Cover for a round classroom robot that pupils lean on; indoors, 300 a year. Datum: floor under the centre, -y forward, mm.

1. It is centred by a base plate with its top at z 19: radius 94.2 ahead of y -47.5, 90.7 behind y 17.5; between these it is cut back to x ±53 for the wheels. Four M3x10 screws come up through the plate from z 15, at radius 85 on the diagonals.
2. A circuit board (x ±30, y -41 to 7, z 56) must be reachable from above. A controller 51.6 wide rises from it to z 105, between y -4 and 7.3; the cover lifts off over it.
3. An ultrasonic ranger looks forward: two 16 mm cans, 22 apart, z 38, faces at y -86.
4. A switch niche, 28 wide and up to z 57, fills the rear wall.
5. Tyres reach z 65 between x ±55 and ±81, and from y -47.5 to 17.5. Cable guides reach z 57 at x ±48.
6. A hand presses the roof with 100 N.

Printing suits 300 covers a year, as it needs no mould. PLA is stiff and serves indoors. The cover prints roof down, so the roof lies flat on the bed and the ribs grow from it.

Wall and roof are 2 mm. The roof's underside is at z 68, 3 mm above the tyres. Ribs 10 mm deep frame the opening and stiffen the roof against the hand; they end at z 58, just above the cable guides.

The 64 x 49 mm opening bares the board's connections and clears the controller's rear by 0.7 mm. The window, 51 x 28 mm, leaves 6 mm or more around the cans. The rear notch has 0.3 mm of play around the niche.

Four lugs stand on the plate and take threaded inserts in holes 8 mm deep. They slope out of the wall, so they print without supports. The skirt's inner edge has a 0.5 mm lead-in for the plate, which fits with 0.3 mm of play.

The model, in CadQuery:

```python
"""Shell."""

from math import cos, radians, sin
import cadquery as cq

BAND_R, REAR_R = 96.5, 93  # the front band stands proud of the rear half
STEP_ANGLES = (1.5, 5)  # ahead of the drum's centre: where the rear wall ends and where the band begins
STEP_FILLETS = (5, 10)
SKIRT_Z = 15
SHELL_H = 55
ROOF_Z = SKIRT_Z + SHELL_H
WALL = 2
ROOF_CHAMFER = 1.5
OPENING_W, OPENING_L, OPENING_Y = 64, 49, -16.5
WINDOW_W, WINDOW_H, WINDOW_R, WINDOW_Z = 51, 28, 9, 38
ROOF_RIB_X, ROOF_RIB_YS, ROOF_RIB_H = 49.5, (-44, 12), 10
LUG_R, LUG_W, LUG_H, LUG_ANGLES = 85, 9, 11, (45, 135, 225, 315)
PLAY = 0.3
LEAD_IN = 0.5
INSERT_D = 4
INSERT_HOLE_L = 8
PLATE_T = 4
PLATE_Z = SKIRT_Z + PLATE_T
PANEL_W = 28
PANEL_TOP_Z = 57


def level(z):
    return cq.Workplane("XY", origin=(0, 0, z))


def across(y, z=0):
    """The upright plane at y, with sketch axes x and z. It looks forward."""
    return cq.Workplane("XZ", origin=(0, y, z))


def drum_outline(inset=0):
    """The drum from above: rear half, front band and the two blended steps between them."""
    rear_end, band_end = [radians(a) for a in STEP_ANGLES]
    rear_x, rear_y = REAR_R * cos(rear_end), -REAR_R * sin(rear_end)
    band_x, band_y = BAND_R * cos(band_end), -BAND_R * sin(band_end)
    outline = (
        level(SKIRT_Z)
        .moveTo(rear_x, rear_y)
        .threePointArc((0, REAR_R), (-rear_x, rear_y))
        .lineTo(-band_x, band_y)
        .threePointArc((0, -BAND_R), (band_x, band_y))
        .close()
        .val()
    )
    for end_y, radius in zip((rear_y, band_y), STEP_FILLETS):
        outline = outline.fillet2D(radius, [v for v in outline.Vertices() if abs(v.Y - end_y) < 0.01])
    if inset:
        outline = outline.offset2D(-inset)[0]
    return outline


def drum(height, inset=0):
    return (
        level(SKIRT_Z)
        .add(drum_outline(inset))
        .toPending()
        .extrude(height)
        .faces(">Z")
        .edges()
        .chamfer(ROOF_CHAMFER)
    )


room = drum(SHELL_H - WALL, WALL)

# ribs round the opening carry a hand that leans on the roof
ribs = (
    level(ROOF_Z - WALL)
    .rarray(2 * ROOF_RIB_X, 1, 2, 1)
    .rect(WALL, 2 * BAND_R)
    .extrude(-ROOF_RIB_H)
    .pushPoints([(0, y) for y in ROOF_RIB_YS])
    .rect(2 * ROOF_RIB_X, WALL)
    .extrude(-ROOF_RIB_H)
)
room = room.cut(ribs)

# four lugs grow out of the wall and stand on the chassis plate
nose, top = LUG_R - LUG_W / 2, PLATE_Z + LUG_H
lug = (
    cq.Workplane("XZ")
    .polyline([(nose, PLATE_Z), (BAND_R, PLATE_Z), (BAND_R, top + 1.5 * (BAND_R - nose)), (nose, top)])
    .close()
    .extrude(LUG_W / 2, both=True)
)
for angle in LUG_ANGLES:
    room = room.cut(lug.rotate((0, 0, 0), (0, 0, 1), angle))

shell = drum(SHELL_H).cut(room)
skirt = shell.faces("<Z").val()
shell = shell.newObject(skirt.innerWires()[0].Edges()).chamfer(LEAD_IN)
shell = (
    shell.copyWorkplane(cq.Workplane("YX", origin=(0, 0, PLATE_Z)))
    .polarArray(LUG_R, LUG_ANGLES[0], 360, len(LUG_ANGLES))
    .cskHole(INSERT_D, INSERT_D + 2 * PLAY, 90, INSERT_HOLE_L)
)

# opening over the circuit board
opening = level(ROOF_Z).center(0, OPENING_Y).rect(OPENING_W, OPENING_L).extrude(-WALL)

# window for the ranger
window = (
    across(-BAND_R, WINDOW_Z)
    .rect(WINDOW_W, WINDOW_H)
    .extrude(-5 * WALL)
    .edges("|Y")
    .fillet(WINDOW_R)
)

# notch that the switch's niche fills
notch = across(REAR_R).rect(PANEL_W + 2 * PLAY, 2 * (PANEL_TOP_Z + PLAY)).extrude(3 * WALL)

result = shell.cut(opening).cut(window).cut(notch)
```
